Background: a robotic mower cuts a little grass every day with one blade under a plastic deck. The owner snaps the blade on and off a nylon hub.
- Cutting circle at least 250 mm; the deck's wall stands at radius 145 mm.
- 3,600 rpm, in either direction, so that the edges wear evenly.
- The hub centres it on a 46.8 mm spigot, with six crush ribs that reach just over 47.3 mm across, and drives it by two opposite 7.25 mm pins at radius 31 mm.
- Two hooks, 12 mm wide and at right angles to the pins, pull it up at radius 43 mm. The hub's rim presses down at radius 47.3 to 49.5 mm. The hooks bear 0.7 mm lower than the rim, and need room to be squeezed inward.
- It meets twigs, sand and the odd stone, and stays wet. It mustn't shatter.
- 20,000 a year, plus spares.

Stones and twigs rule out a brittle blade, and daily cutting rules out a soft one. I take 42CrMo4 sheet, 1.9 mm thick, blanked in a die, hardened, tempered to about 45 HRC and coated with zinc flake. Untempered it would be brittle, and electroplating could make it so again.

Three arms reach a 280 mm circle, 5 mm inside the deck's wall. Each narrows from 82 mm to an 8 mm tip, and both flanks are ground at 25 degrees down to a 0.3 mm land, so it cuts in either direction.

The middle is embossed 1.2 mm upward. With 1.9 mm sheet this puts the underside at the hooks 0.7 mm below the face that the rim presses on, as the hub needs, and it stiffens the blade.

The bore is 47.3 mm and the pin holes 7.4 mm. Two curved slots, radius 32 to 43 mm, let the hooks in and give them room to move. They leave about 10 mm of steel outside. An arm of some 85 g pulls with 0.085 × 0.081 × 377², about 1 kN, or 50 MPa even on one such strip.

The slots' corners have a radius of 2 mm and the arms' roots one of 5 mm. With no radius at all, a crack could start there in hardening or when a stone strikes. The hooks keep their room: each slot is 35 mm long where they bear, its corners take about 2 mm at each end, and a hook is 12 mm wide.

CAD program (CadQuery, mm):

```python
"""Blade, about its axis and the right way up. Heights count from the ground at the highest cut; the hub's rim presses on z = 61.9."""

import math
import cadquery as cq

BLADE_Z = 60
BLADE_R = 140
BLADE_THICK, BLADE_TURN, BEVEL, BEVEL_LAND = 1.9, 40, 25, 0.3
BLADE_ARM = [(42, 37), (81, 41), (BLADE_R - 0.1, 4)]  # along an arm, to its side
BLADE_BOSS_R, BLADE_BOSS_HIGH = 45, 1.2
DRIVE_PIN_R = 31
CATCH_R = 43
CATCH_TURN = 10
BLADE_BORE, DRIVE_HOLE = 47.3, 7.4
SLOT_CORNER_R, ARM_ROOT_R = 2, 5  # sharp corners here could start a crack


def level(z):
    return cq.Workplane("XY", origin=(0, 0, z))


def polar(r, degrees):
    return r * math.cos(math.radians(degrees)), r * math.sin(math.radians(degrees))


def around(count, start=0.0):
    return [start + k * 360 / count for k in range(count)]


def blade_outline():
    arm = [(u, -v) for u, v in BLADE_ARM] + BLADE_ARM[::-1]
    return [polar(math.hypot(u, v), a + math.degrees(math.atan2(v, u))) for a in around(3, BLADE_TURN) for u, v in arm]


def blade_slot(turn):
    """The slot that a catch of the hub hooks into, with room to squeeze it."""
    points = [polar(CATCH_R, turn + a) for a in range(-24, 25, 6)] + [polar(DRIVE_PIN_R + 1, turn + a) for a in range(24, -25, -12)]
    return cq.Sketch().polygon(points + points[:1]).vertices().fillet(SLOT_CORNER_R)


def blade_edges():
    """The six cutting edges, with the steel on their left."""
    corners = blade_outline()
    return [(corners[k + i], corners[k + i + 1]) for k in (0, 6, 12) for i in (1, 3)]


def boss_cone(r, z):
    return cq.Solid.makeCone(r + BLADE_BOSS_HIGH, r, BLADE_BOSS_HIGH, cq.Vector(0, 0, z), cq.Vector(0, 0, 1))


blade = (
    level(BLADE_Z)
    .polyline(blade_outline())
    .close()
    .extrude(BLADE_THICK)
    .edges("|Z")
    .filter(lambda e: math.hypot(e.Center().x, e.Center().y) < 60)  # only the roots lie so near the axis
    .fillet(ARM_ROOT_R)
    .union(cq.Workplane(obj=boss_cone(BLADE_BOSS_R, BLADE_Z + BLADE_THICK)))
    .cut(cq.Workplane(obj=boss_cone(BLADE_BOSS_R + 0.1, BLADE_Z)))
)

holes = (
    level(BLADE_Z)
    .circle(BLADE_BORE / 2)
    .pushPoints([polar(DRIVE_PIN_R, a) for a in around(2, CATCH_TURN + 90)])
    .circle(DRIVE_HOLE / 2)
    .extrude(BLADE_THICK + BLADE_BOSS_HIGH)
)
blade = blade.cut(holes)
for a in around(2, CATCH_TURN):
    blade = blade.cut(level(BLADE_Z).placeSketch(blade_slot(a)).extrude(BLADE_THICK + BLADE_BOSS_HIGH))

# Both flanks of each point are bevelled, for the blade runs either way
for a, b in blade_edges():
    way = (cq.Vector(*b) - cq.Vector(*a)).normalized()
    start = cq.Vector(*a, BLADE_Z + BEVEL_LAND) - way * 8
    bevel = (
        cq.Workplane(cq.Plane(origin=start, xDir=cq.Vector(-way.y, way.x, 0), normal=way))
        .polyline([polar(-0.5, BEVEL), polar(6, BEVEL), (-0.5, 3)])
        .close()
        .extrude(math.dist(a, b) + 16)
    )
    blade = blade.cut(bevel)

result = blade
```
